This lid closes a copper chocolate pot and swings up on a hinge. Heights are from the top of the pot's rim, radii from the pot's axis.

- Beneath it lies a separate ring that rests on the rim. The ring's flange is 0.8 mm thick and 76.9 mm across, and falls outward at 12°; its upper outer edge is 0.1 mm below the datum. The lid must hold this flange for good and leave no pocket for drink.
- A knob with a 12 mm foot stands in the middle, clamped by a 3 mm pin.
- A hinge leaf 18 to 25 mm wide is soldered to one side and needs faces in two directions.
- The hinge barrel turns 44 mm from the axis; stay within 41 mm.
- With the lid open, the knob may be pushed with 30 N.
- Steam at 100 °C below; no bare copper there.
- 1,000 a year.

A round, shallow shape at this volume suits spinning: 0.8 mm copper over a simple mandrel, tinned inside.

The centre is flat for 18 mm, so the knob's foot sits square, and the same flat takes the lathe's tailstock. From there the top falls gently to a shoulder at 32 mm radius, 9 mm high. A step then drops about 7 mm to the brim. The step stiffens the thin sheet and, with the brim, gives the hinge leaf its two faces.

The brim slopes at 12°, the same as the ring's flange, so the two lie close all over and tin can fill the lap. The edge turns under the flange with a 1.2 mm outside radius and runs back 1.5 mm, which locks the ring in. Its outermost point is at 39.6 mm, inside the 41 mm allowed. The hole for the pin is 3.2 mm.

The model, in CadQuery:

```python
"""Lid."""

from math import cos, radians, sin, tan
import cadquery as cq

THIN = 0.8  # sheet of body, bottom, spout and lid
SEAM_R = 1.5 * THIN  # outside of an edge that is folded round another sheet
BODY_H = 192
NECK_R = 33
WIRE_D = 2  # wire in the rolled rim
WIRE_R, WIRE_Z = NECK_R + WIRE_D / 2, BODY_H - THIN - WIRE_D / 2
LID_H = 10.5
LID_FLAT, LID_DOME_R = 14, 120
LID_SHOULDER, LID_SHOULDER_R = (32, 9), 3.5
LID_COVE, LID_COVE_R = 34, 1.6
BRIM_SLOPE, BRIM_OVER = 12, 4  # it runs on so far beyond its seat on the rim
BRIM_OUT = cq.Vector(cos(radians(BRIM_SLOPE)), -sin(radians(BRIM_SLOPE)))  # down the brim
BRIM_UP = cq.Vector(sin(radians(BRIM_SLOPE)), cos(radians(BRIM_SLOPE)))  # square to the brim
BRIM_EDGE = cq.Vector(WIRE_R, WIRE_Z - BODY_H) + BRIM_OUT * BRIM_OVER + BRIM_UP * (WIRE_D / 2 + SEAM_R)  # centre of the fold
BRIM_LAP = 1.5  # the fold holds the ring's flange, which lies close under the whole brim
STEM_HOLE = 3.2


def rounded(start, corners, end):
    """The straight lines from start to end that are left between rounded corners (x, y, radius)."""
    path = [cq.Vector(*start), *[cq.Vector(x, y) for x, y, _ in corners], end]
    points = [path[0]]
    for before, corner, after, (_, _, radius) in zip(path, path[1:], path[2:], corners):
        back, on = (before - corner).normalized(), (after - corner).normalized()
        length = radius / tan(back.getAngle(on) / 2)
        points += [corner + back * length, corner + on * length]
    points.append(end)
    return list(zip(points[::2], points[1::2]))


def beside(lines, distance):
    """The lines that run at a distance to the right of the given ones."""
    sides = [(b - a).normalized().cross(cq.Vector(0, 0, 1)) * distance for a, b in lines]
    return [(a + side, b + side) for (a, b), side in zip(lines, sides)]


def draw(section, lines):
    """Draw the lines, joined by tangent arcs, from the current point at the start of the first."""
    section = section.lineTo(lines[0][1].x, lines[0][1].y)
    for a, b in lines[1:]:
        section = section.tangentArcPoint((a.x, a.y), relative=False).lineTo(b.x, b.y)
    return section


def lid_line():
    """The top of the lid, from its middle to the edge of the brim."""
    end = BRIM_EDGE + BRIM_UP * SEAM_R
    cove = (LID_COVE, end.y + (end.x - LID_COVE) * tan(radians(BRIM_SLOPE)), LID_COVE_R)
    return rounded((STEM_HOLE / 2, LID_H), [(LID_FLAT, LID_H, LID_DOME_R), (*LID_SHOULDER, LID_SHOULDER_R), cove], end)


fold_end = BRIM_EDGE - BRIM_UP * SEAM_R
face = [*lid_line(), (fold_end, fold_end - BRIM_OUT * BRIM_LAP)]
back = [(b, a) for a, b in reversed(beside(face, THIN))]

section = draw(cq.Workplane("XZ").moveTo(face[0][0].x, face[0][0].y), face)
section = draw(section.lineTo(back[0][0].x, back[0][0].y), back).close()
result = section.revolve(360, (0, 0, 0), (0, 1, 0))
```
